Four times in each hand, 800 times a year, a housing guides the push rod of a finger drive and takes the screw's pull, up to 490 N toward the knuckle. Measured from the knuckle axis, x forward and z to the palm, the 6.12 mm rod slides at z 12.7, an 8 mm thrust bearing seats against a face at x -51.35, and a gear plate closes the rear at -55.5 with M1.6 screws at 4.4 mm either side, z 9.5; the plate carries the screw's rear bush, is centred in the bearing seat by a spigot of 8.08 x 0.5 mm, and is held down to the chassis by an M2 screw at x -57.25; a 10 mm motor lies below at z 2.95 from x -55.5 to -19.5, the chassis offers a bed at z -2.5, a wall at x -9 up to z 7.4 (with a 5.2 mm wide slot for the knuckle above z 1.5) and an M2 screw from below at x -13.9, and a 2 mm square key, 8 mm long, must be held from x -22.5 across a flat of the rod, 2.35 mm from its axis on the side away from the palm. Neighbouring drives leave 12 mm of width, the palm cover's posts stand on the roof at z 17.4 and its arms clip under the tubes of the two outer drives at z 8.1, and a 4.5 mm wide link comes out at the front toward the palm.

The pull runs from the bearing's seat forward to the chassis wall, so the housing is a tube with a foot under its front end. The foot's nose bears on the wall below the knuckle's slot, over about 5.4 x 4 mm: 490 N / 21.6 mm² = 23 MPa. Behind the foot the underside stays open for the motor.

The bore is 6.2 mm, with 1.1 mm of wall beside it where the tube is 8.4 mm wide. Both ends widen to 11.6 mm for the screws and the 8.1 mm bearing seat. A slot across the underside holds the key against the rod's flat, and a 5.1 mm wide mouth in the front lets the link out toward the palm.

I mill it from 7075. Bore and bearing seat are cut in one set-up, because the screw binds if they don't line up. Anodising protects the surface.

The model, in CadQuery:

```python
"""Drive housing."""

import cadquery as cq

RUN = 0.04
LEAD_IN = 0.3
ROD_Z = 12.7
ROD_BORE = 6.2
KEY_X = -22.5
KEY = 2
ROD_FLAT = 2.35
KEY_Z = ROD_Z - ROD_FLAT - RUN
GEAR_X = -63.2
FLANGE_X, END_FLOAT = -55.85, 0.2       # the face of the bush's flange in the gear plate, and the screw's end float
THRUST_W = 3.5
THRUST_SEAT = 8.1
COLLAR_T = 0.8
MOUTH_X, MOUTH_HALF, MOUTH_Z = -20.2, 2.55, 9.9  # the housing's mouth is open for the drive link
BED_Z, HOUSING_TOP, HOUSING_HALF, TUBE_HALF, TUBE_Z, FOOT_HALF = -2.5, 17.4, 5.8, 4.2, 8.1, 3
HOUSING_FRONT, HOUSING_REAR, FOOT_REAR, HOUSING_CHAMFER = -12, -55.5, -15.8, 2
PLATE_SCREWS = [(-4.4, 9.5), (4.4, 9.5)]
BED_SCREW_X = -13.9
WALL_REAR = -9
WALL_TOP = 7.4


def block(x0, x1, half_width, z0, z1):
    return cq.Workplane("XY").box(x1 - x0, 2 * half_width, z1 - z0, centered=(False, True, False)).translate((x0, 0, z0))


def housing_section(half_width, bottom):
    c = HOUSING_CHAMFER
    return [(half_width, bottom), (half_width, HOUSING_TOP - c), (half_width - c, HOUSING_TOP), (c - half_width, HOUSING_TOP), (-half_width, HOUSING_TOP - c), (-half_width, bottom)]


def housing_plan():
    edge = [(HOUSING_REAR, HOUSING_HALF), (-48.5, HOUSING_HALF), (-46, TUBE_HALF), (-19, TUBE_HALF), (FOOT_REAR - 0.5, HOUSING_HALF), (HOUSING_FRONT, HOUSING_HALF), (WALL_REAR, FOOT_HALF - 0.3)]
    return edge + [(x, -y) for x, y in edge[::-1]]


def blind(d, depth, core, drilled):
    """A tapped hole going down from z = 0, with its tap drill's point."""
    profile = [(0, 1), (d / 2, 1), (d / 2, -depth), (core / 2, -depth), (core / 2, -drilled), (0, -drilled - 0.18 * core)]
    return cq.Workplane("XZ").polyline(profile).close().revolve(360, (0, 0), (0, 1))


def rod_bore():
    """The rod's bore with the thrust seat at the rear and a lead-in at each mouth."""
    seat, bore = THRUST_SEAT / 2, ROD_BORE / 2
    profile = [
        (HOUSING_REAR - 0.1, 0),
        (HOUSING_REAR - 0.1, seat + LEAD_IN + 0.1),
        (HOUSING_REAR + LEAD_IN, seat),
        (GEAR_X + JOURNAL_END, seat),
        (GEAR_X + JOURNAL_END, bore),
        (HOUSING_FRONT - LEAD_IN, bore),
        (HOUSING_FRONT + 0.1, bore + LEAD_IN + 0.1),
        (HOUSING_FRONT + 0.1, 0),
    ]
    return (
        cq.Workplane("XZ")
        .polyline([(x, ROD_Z + r) for x, r in profile])
        .close()
        .revolve(360, (0, ROD_Z), (1, ROD_Z))
    )


COLLAR_START = FLANGE_X + END_FLOAT - GEAR_X
COLLAR_END = COLLAR_START + COLLAR_T
JOURNAL_END = COLLAR_END + THRUST_W

section = cq.Workplane("YZ").polyline(housing_section(HOUSING_HALF, BED_Z)).close().extrude(70, both=True)
mouth = block(MOUTH_X, 0, MOUTH_HALF, MOUTH_Z, 20).edges("|Z").fillet(2.1)

part = (
    cq.Workplane("XY", origin=(0, 0, BED_Z))
    .polyline(housing_plan())
    .close()
    .extrude(HOUSING_TOP - BED_Z)
    .edges("|Z")
    .filter(lambda e: abs(abs(e.Center().y) - TUBE_HALF) < 0.01)
    .fillet(3.2)
    .intersect(section)
    .cut(block(-70, FOOT_REAR, 8, -9, TUBE_Z))
    .cut(block(HOUSING_FRONT, 0, 8, WALL_TOP, 20))
    .cut(rod_bore())
    .cut(mouth)
)
for y, z in PLATE_SCREWS:
    part = part.cut(blind(1.6, 3.5, 1.25, 4.5).rotate((0, 0, 0), (0, 1, 0), -90).translate((HOUSING_REAR, y, z)))
part = part.cut(blind(2, 6.2, 1.6, 7.4).rotate((0, 0, 0), (1, 0, 0), 180).translate((BED_SCREW_X, 0, BED_Z)))
part = part.cut(block(KEY_X, KEY_X + KEY, 8, 0, KEY_Z))

result = part
```
